Two of these bands go on the ring finger of a sensor glove, so 40 a year. They cover the seam of the finger's stall and give the bend sensor's holders something firm to be fixed to.

The stall is 19 mm across outside. Measured from the knuckle, its seam begins at 20 mm and the middle joint is at 38, bending 100°. One band goes below the joint and must cover the seam; the other goes above it. Neither may lie over the hinge. Above the joint there is room up to 60 mm.

The sensor runs along the back of the finger. Its holder is 6 mm long, ends 35.5 mm from the knuckle and must lie on the lower band for at least 5 mm. The neighbouring fingers lie close on both sides.

Both places take the same piece: a strip of black elastic, 0.5 mm thick and 17 mm wide, laser cut and rolled to a 19 mm bore. The lower one spans 18 to 35 mm and covers the seam. The upper one spans 40 to 57, so the hinge at 38 stays free.

At 35 mm the lower band ends under the last 0.5 mm of the sensor's holder, so 5.5 mm of it can be sewn down.

The ends lap by 60°, about 10 mm, and are stitched. The flat strip is about 72 mm long: 420° at a mean radius of 9.75, plus the small step at the lap. The lap lies on the back of the finger. There it doubles the cloth under the sensor's stitches and keeps the step out of the gaps between fingers.

CAD program (build123d, mm):

```python
"""Ring band. z runs toward the fingertip from the band's lower edge, which lies 18 or 40 mm from the knuckle; +y is the back of the finger."""

import math
from collections import namedtuple
from build123d import *

CLOTH = 0.5
BAND_LAP = 60
LAP_RISE = 0.62
Finger = namedtuple("Finger", "knuckle fan flex radius band lower upper joint seam cell palm")
FINGERS = {
    "Index": Finger(knuckle=(24.4, 1.8, 78), fan=3, flex=8, radius=11, band=18, lower=10, upper=35, joint=33, seam=18, cell=(13.1, 50), palm=88),
    "Middle": Finger(knuckle=(2, 5.9, 80), fan=0, flex=11, radius=10.5, band=18, lower=19, upper=41, joint=39, seam=21, cell=(-9.3, 13.1), palm=93),
    "Ring": Finger(knuckle=(-19.5, -0.6, 79), fan=0, flex=-2, radius=9.5, band=17, lower=18, upper=40, joint=38, seam=20, cell=(-29.7, -9.3), palm=92),
    "Little": Finger(knuckle=(-37.1, 4.6, 69), fan=-6, flex=8, radius=8.5, band=8.5, lower=16, upper=36, joint=32, seam=20, cell=(-60, -29.7), palm=83),
}
THUMB_RADIUS = 13.5
THUMB_BAND = 20


def band_size(name):
    return (THUMB_RADIUS, THUMB_BAND) if name == "Thumb" else (FINGERS[name].radius, FINGERS[name].band)


Winding = namedtuple("Winding", "start heading turns tail")


def winding(circles, first, last, lead=0.0, tail=0.0):
    """From the heading first to the heading last, with a flat at each end."""
    headings, flats = [first], [lead]
    for (x0, y0, r0), (x1, y1, r1) in zip(circles, circles[1:]):
        span = math.hypot(x1 - x0, y1 - y0)
        headings.append(math.degrees(math.atan2(y1 - y0, x1 - x0) - math.asin((r1 - r0) / span)))
        flats.append(math.sqrt(span ** 2 - (r1 - r0) ** 2))
    turns = [(length, r, (b - a) % 360) for length, (_, _, r), a, b in zip(flats, circles, headings, headings[1:] + [last])]
    ahead = Vector(1, 0).rotate(Axis.Z, first)
    return Winding(Vector(circles[0][:2]) + ahead.rotate(Axis.Z, -90) * circles[0][2] - ahead * lead, first, turns, tail)


def wound_strip(path, width):
    with BuildPart() as strip:
        with BuildSketch():
            with BuildLine():
                ends = []
                for out in (0, CLOTH):
                    ahead = Vector(1, 0).rotate(Axis.Z, path.heading)
                    first = last = path.start + ahead.rotate(Axis.Z, -90) * out
                    for length, radius, sweep in (*path.turns, (path.tail, 0, 0)):
                        if length:
                            last = Line(last, last + ahead * length) @ 1
                        if sweep:
                            last, ahead = JernArc(last, ahead, radius + out, sweep) @ 1, ahead.rotate(Axis.Z, sweep)
                    ends.append((first, last))
                for a, b in zip(*ends):
                    Line(a, b)
            make_face()
        extrude(amount=width, dir=(0, 0, 1))
    return strip.part


def band_winding(name):
    """Once round the finger and over itself, with the lap at +y."""
    radius = band_size(name)[0]
    return winding([(0, 0, radius), (0, LAP_RISE, radius)], 180 - BAND_LAP / 2, 180 + BAND_LAP / 2)


name = "Ring"

result = wound_strip(band_winding(name), band_size(name)[1])
```
